This hub joins a scrubbing motor to the plate that carries its brush. Heights are from the bristles' tips.

The motor's 20 mm shaft ends at 27 mm and has a 25 mm shoulder at 56 mm. It carries a 6 mm key, 25 mm long, and an M8 thread in its end for a screw with a 54 mm washer.

The 4 mm drive plate lies at 33 to 37 mm, with a 38.6 mm bore. It rocks by 3° between two rubber rings, 38 × 52 mm, each squeezed to 7 mm. Four sleeves, 12 mm across and 16 mm long, drive it at 34 mm radius. They hang from 44 mm on M6 × 25 screws.

The shroud's underside is at 55.5 mm, with a 50 mm hole round the shaft. Torque is 22 N m, 45 at peak, and the floor pushes up with 380 N. Everything gets wet. 200 a year.

I turn the hub from 6061-T6 bar in two clampings, broach the keyway and anodise it.

A 38 mm barrel from 26 to 44 mm centres the plate and both rubber rings. It ends 1 mm below the shaft, so the washer clamps the hub against the shaft's shoulder and not the shaft itself. Above the barrel, an 83 mm flange, 8 mm thick, takes the upper ring's push and has four M6 threads for the sleeves' screws.

The flange's top is at 52 mm, 3.5 mm under the shroud. A 32 mm neck goes on, 0.5 mm into the shroud's hole, to meet the shoulder at 56 mm.

At peak torque each sleeve takes 45 / (4 × 0.034) = 331 N. The key presses with 45 / 0.010 = 4,500 N on about 2.5 × 25 mm, which is 72 MPa. That is well under the alloy's yield.

CAD program (CadQuery, mm):

```python
"""Brush hub."""

import cadquery as cq

AXLE_D = 20
KEYWAY = (6, 12.8)
DRIVE_Z = 33
HUB_PCD = 68
CUSHION_FIT = 7

HUB_LOW, HUB_FLANGE = DRIVE_Z - CUSHION_FIT, DRIVE_Z + 4 + CUSHION_FIT
HUB_PROFILE = [(18, HUB_LOW), (19, HUB_LOW + 1), (19, HUB_FLANGE), (41, HUB_FLANGE), (41.5, HUB_FLANGE + 0.5), (41.5, HUB_FLANGE + 8), (16, HUB_FLANGE + 8), (16, HUB_FLANGE + 12)]

(_, low), (_, top) = HUB_PROFILE[0], HUB_PROFILE[-1]
hub = (
    cq.Workplane("XZ")
    .polyline([(AXLE_D / 2, low), *HUB_PROFILE, (AXLE_D / 2, top)])
    .close()
    .revolve(360, (0, 0), (0, 1))
)

keyway = (
    cq.Workplane("XY", origin=(0, 0, low - 1))
    .box(KEYWAY[1], KEYWAY[0], top - low + 2, centered=(False, True, False))
)
hub = hub.cut(keyway)  # DIN 6885

holes = (
    cq.Workplane("XY", origin=(0, 0, DRIVE_Z))
    .polarArray(HUB_PCD / 2, 45, 360, 4)
    .circle(6 / 2)
    .extrude(top - DRIVE_Z)
)
hub = hub.cut(holes)

result = hub
```
